At one front corner of a mobile robot, a small cover must close the gap over a swivelling caster and carry two operator controls facing outward: a push button with a 26 mm head and a key switch with a 20 mm head, both with 16 mm threaded barrels. The datum is the top of the steel chassis plate. Two M5 screws come up through it, 48 mm apart and 15 mm behind its edge. The covers on either side leave an opening 88 mm wide; their ledge is 16 mm above the datum and their skin passes up to 20 mm beyond the plate's edge; this part should be level with the ledge. The caster's wheel turns underneath, its top 30 mm below the datum. The hood's rim is 60 mm above it. Wires leave toward the robot's middle. Fingers press the controls; 500 a year are needed.

This shape has an apron, a box and screw bosses, and only 500 are wanted a year, so I print it in PA12 powder and dye it black. No mould is needed, and the undercuts cost nothing.

The body is 84 mm wide, which leaves 2 mm a side in the opening, with 3 mm walls. Its top is level with the neighbours' ledge. In front of the plate an apron hangs down to 25 mm below the datum, 5 mm above the wheel.

The controls sit in a box 70 mm wide on top, set 26 mm back from the nose. It ends 57 mm above the datum, 3 mm under the hood's rim. Its front has two 16.3 mm holes, 30 mm apart, so the two heads keep 7 mm between them. The back is open for nuts and plugs.

Two 13 mm bosses stand on the plate over the screws. Each has a 6 mm hole, 10 mm deep, for a melted-in M5 insert.

CAD program (CadQuery, mm):

```python
"""Switch corner.

z is up from the ground, so the datum, the top of the chassis plate, is at z = 155. x points outward; the plate's edge is at x = -19.
"""

import cadquery as cq

PLATE = 5
INSERT_D, INSERT_L = 6, 8
LEDGE_Z = 171
CORNER_W = 84
CORNER_Z = 130
CORNER_NOSE, CORNER_APRON, CORNER_TAIL, CORNER_R, CORNER_WALL = 4, -17, -45, 18, 3
CORNER_BOSS, CORNER_BOSS_D = (-34, 24), 13
SWITCH_FACE, SWITCH_BOX_W, SWITCH_BOX_TOP, SWITCH_Z, SWITCH_Y, SWITCH_HOLE = -22, 70, 212, 191, 15, 16.3
FLOOR_Z = 150
FLOOR_TOP = FLOOR_Z + PLATE


def block(nose, width, r, bottom, top):
    """A block from the tail to nose, with its two upright front edges rounded by r."""
    return (
        cq.Workplane("XY", origin=(CORNER_TAIL, 0, bottom))
        .box(nose - CORNER_TAIL, width, top - bottom, centered=(False, True, False))
        .edges("|Z and >X")
        .fillet(r)
    )


CORNER_BOSSES = [(CORNER_BOSS[0], s * CORNER_BOSS[1]) for s in (1, -1)]
SWITCHES = [(s * SWITCH_Y, 0) for s in (-1, 1)]
switch_box = True

wall = CORNER_WALL

# the hood, open at the tail and below, and cut away over the chassis plate
cover = (
    block(CORNER_NOSE, CORNER_W, CORNER_R, CORNER_Z, LEDGE_Z)
    .faces(">Z")
    .edges("not <X")
    .fillet(5)
    .cut(block(CORNER_NOSE - wall, CORNER_W - 2 * wall, CORNER_R - wall, CORNER_Z, LEDGE_Z - wall))
    .cut(
        cq.Workplane("XY", origin=(CORNER_TAIL, 0, 0))
        .box(CORNER_APRON - CORNER_TAIL, 2 * CORNER_W, FLOOR_TOP, centered=(False, True, False))
    )
)

if switch_box:
    holes = (
        cq.Workplane("YZ", origin=(SWITCH_FACE, 0, SWITCH_Z))
        .pushPoints(SWITCHES)
        .circle(SWITCH_HOLE / 2)
        .extrude(-wall)
    )
    cover = (
        cover.union(block(SWITCH_FACE, SWITCH_BOX_W, 5, LEDGE_Z, SWITCH_BOX_TOP))
        .cut(block(SWITCH_FACE - wall, SWITCH_BOX_W - 2 * wall, 5 - wall, LEDGE_Z, SWITCH_BOX_TOP - wall))
        .cut(holes)
    )

# bosses under the ledge, with holes for inserts from below
boss_plane = cq.Workplane("XY", origin=(0, 0, FLOOR_TOP)).pushPoints(CORNER_BOSSES)
bosses = boss_plane.circle(CORNER_BOSS_D / 2).extrude(LEDGE_Z - wall - FLOOR_TOP)
inserts = boss_plane.circle(INSERT_D / 2).extrude(INSERT_L + 2)
cover = cover.union(bosses).cut(inserts)

result = cover
```
